- Shelf for the vacuum pump on the side of a glass lifter's upright.
- Datum: the face of a vertical steel pad on the upright, with two M6 threads 32 mm apart, one above the other. The screws' heads are 3.3 mm high.
- The pump weighs 2.3 kg, is 76 mm wide and begins 19 mm out from the datum. It stands on four rubber mounts with M4 studs, 58 and 122 mm out and 25 mm either side of the middle.
- The studs reach 10 mm down and take lock nuts from below.
- Knocks when the lifter is set down: take three times the pump's weight.
- The shelf is screwed on before the pump. 150 a year.

An angle with one fold does this job, and it needs no welding. I cut it from 4 mm S355 plate: a shelf 140 mm long and 76 mm wide, as wide as the pump, with a flange 76 mm high that narrows toward its top.

The flange goes up behind the pump rather than down, so the space under the shelf stays open for the four nuts. Its screws sit 28 and 60 mm above the shelf's underside. With 4 mm of flange and 3.3 mm of head, they clear the pump by at least 11.7 mm.

The mounts are centred 90 mm out, or 82 mm from the bend. Three times the weight is 68 N, which gives 5.6 N m there and 27 MPa in the 76 x 4 mm section.

The stud holes are 4.5 mm, and 4 mm of plate leaves 6 mm of stud for the nuts.

The part in CadQuery (millimetres):

```python
"""Pump shelf."""

from math import radians, tan
import cadquery as cq

CLEAR = {3: 3.2, 4: 4.5, 5: 5.5, 6: 6.6, 16: 16.5, 20: 20.5}
MOUNT_SCREWS = [(-16, 0), (16, 0)]
SHELF = (140, 76, 76)
SHELF_T = 4
SHELF_MOUNT = 44
BUFFERS = [(x, y) for x in (58, 122) for y in (-25, 25)]

t, (length, width, height) = SHELF_T, SHELF

shelf = (
    cq.Workplane("XY")
    .box(length - 2 * t, width, t, centered=(False, True, False))
    .translate((2 * t, 0, 0))
    .edges("|Z and >X")
    .fillet(10)
    .faces(">Z")
    .workplane(origin=(0, 0, 0))
    .pushPoints(BUFFERS)
    .hole(CLEAR[4])
)

bend = (
    cq.Workplane("YZ", origin=(2 * t, 0, 0))
    .moveTo(0, t / 2)
    .rect(width, t)
    .revolve(90, (0, 2 * t, 0), (1, 2 * t, 0))
)

top = width / 2 - (height - 2 * t) / tan(radians(78))
flange = (
    cq.Workplane("YZ")
    .polyline([(-width / 2, 2 * t), (width / 2, 2 * t), (top, height), (-top, height)])
    .close()
    .extrude(t)
    .edges("|X and >Z")
    .fillet(8)
    .faces("<X")
    .workplane(origin=(0, 0, 0))
    .pushPoints([(0, SHELF_MOUNT + x) for x, _ in MOUNT_SCREWS])
    .hole(CLEAR[6])
)

result = shelf.union(bend).union(flange)
```
